Two shallow covers close the sides of a robot's upper arm against dust and oil mist. Each needs a seal on its rim, and both rims have the same outline.

Coordinates are (x, z) in mm from the shoulder axis:

- Rim outline: R71 round (0, 0), R58 round (0, 340), a bulging rear edge R500 round (−429, 205), and a hollow front edge R400 round (−441, 212), joined by tangents.
- The arm's rim is solid from about 0.9 to 7 mm inside that outline. The cover's edge lies 0.7 mm inside it.
- M4 screws at (−63, 12), (−46, 107), (−34, 202), (−43, 296), (0, 391), (54, 317), (64, 207), (64, 99), (64, 0), (0, −64), each in a boss at least 10.2 mm across.
- Gap between cover and rim when tight: 1.0 mm.
- Covers come off for repairs.
- 600 a year.

Oil mist calls for nitrile rubber. I cut the gasket from 1.2 mm sheet, which the joint squeezes to 1.0 mm, about 17 %. That is enough to follow a machined rim without bowing the cover between its screws.

The gasket is a closed band 5.5 mm wide. Its outer edge lies 0.7 mm inside the arm's outline, level with the cover's edge; once squeezed, it swells out by about half a millimetre and shows as a thin bead. Its inner edge is at 6.2 mm, still on the arm's solid rim.

The screws sit further in than the band's middle. Round each one the band widens into an eye 10 mm across with a 4.5 mm hole, which stays on the boss. The eyes also hold the floppy strip in place while the cover is put on.

Being flat, the same piece serves both sides of the arm.

CAD program (OpenSCAD, mm):

```openscad
// Arm gasket, drawn flat: y here is the arm's z, and the origin lies on the shoulder axis.

$fn = 96;

ARM_LENGTH = 340;
GASKET_SHEET = 1.2;  // squeezed to 1.0 in the joint
CLEAR = 4.5;  // M4 clearance hole
CHEEK = [[0, 0, 71], [-429, 205, 500], [0, ARM_LENGTH, 58], [-441, 212, -400]];
RIM_INSET = 0.7;
ARM_COVER_BOLTS = [[-63, 12], [-46, 107], [-34, 202], [-43, 296], [0, 391], [54, 317], [64, 207], [64, 99], [64, 0], [0, -64]];

width = 5.5;
m = 4;

// Angle from one normal to the next: anticlockwise on a round, clockwise in a hollow.
function turn(from, to, side) = side * (((side * (to - from)) % 360 + 360) % 360);

// Lines and tangent arcs round circles [x, y, radius], anticlockwise; a negative radius is a hollow.
module contour(circles, inset = 0) {
    n = len(circles);
    centres = [for (c = circles) [c[0], c[1]]];
    radii = [for (c = circles) c[2] - inset];
    normals = [
        for (i = [0 : n - 1])
            let (j = (i + 1) % n, d = centres[j] - centres[i])
            atan2(d[1], d[0]) - acos((radii[i] - radii[j]) / norm(d))
    ];
    polygon([
        for (i = [0 : n - 1])
            let (j = (i + 1) % n, sweep = turn(normals[i], normals[j], sign(radii[j])))
            for (k = [0 : $fn])
                let (a = normals[i] + sweep * k / $fn)
                centres[j] + radii[j] * [cos(a), sin(a)]
    ]);
}

module at_bolts() {
    for (p = ARM_COVER_BOLTS)
        translate(p) children();
}

linear_extrude(height = GASKET_SHEET)
    difference() {
        union() {
            difference() {
                contour(CHEEK, RIM_INSET);
                contour(CHEEK, RIM_INSET + width);
            }
            at_bolts() circle(r = m + 1);
        }
        at_bolts() circle(d = CLEAR);
    }
```
